The sheet-metal connector box behind a robot's round base has a roof cut out to fit round the drum, and the gap between them must be shut against drips and silicon chips, though not against a jet. From the drum's axis, the drum's radius here is 181 mm, the roof's cut-out has a radius of 182.5 mm, and a cast ledge under the roof reaches out to 197 mm and 126.5 mm to each side; with the box screwed on, 3.5 mm remain between ledge and roof, and the box is 256 mm wide inside. We build 400 robots a year with one seal each, and the box comes off for service. It slides on and off from behind, under a lug of the drum that leaves it 3 mm to rise.

A gap between a casting and bent sheet varies, so the seal has to be soft. I choose closed-cell foam 5 mm thick. Squeezed to 3.5 mm it gives up 30% of its height, which leaves room for error both ways without bowing the roof. Open cells would soak up the drips.

The strip is an arc from 181 to 197 mm radius. It lies against the drum, passes under the edge of the cut-out at 182.5 mm, and leaves 14.5 mm under the roof itself. Its ends are cut straight at 129 mm from the centre line, 258 mm over both. Flush with the ledge, at 126.5 mm, they would stop 1.5 mm short of the box's sides and leave a slit at each end, where drips and chips get into the box. So they overhang the ledge by 2.5 mm and press 1 mm against the hood's sides, a light rub that soft foam bears.

It is laser-cut from self-adhesive sheet and stuck to the ledge, where it stays when the box is taken off. Unsqueezed, it stands 1.5 mm higher than the roof's underside, and a roof slid in level would roll it up. So the box is slid on 2 mm high, then pressed down and screwed; it comes off the same way.

CAD program (CadQuery, mm):

```python
"""Roof seal."""

import cadquery as cq

DRUM_R = 180
LEDGE_R = 197
ROOF_SEAL_T = 5
ROOF_SEAL_W = 258  # over its ends, which press 1 mm against each side of the box

# The part of a ring round the drum that lies inside the connector box.
seal = (
    cq.Workplane("XY")
    .circle(LEDGE_R)
    .circle(DRUM_R + 1)
    .extrude(ROOF_SEAL_T)
    .intersect(
        cq.Workplane("XY")
        .center(-LEDGE_R, 0)
        .rect(LEDGE_R, ROOF_SEAL_W)
        .extrude(ROOF_SEAL_T)
    )
)

result = seal
```
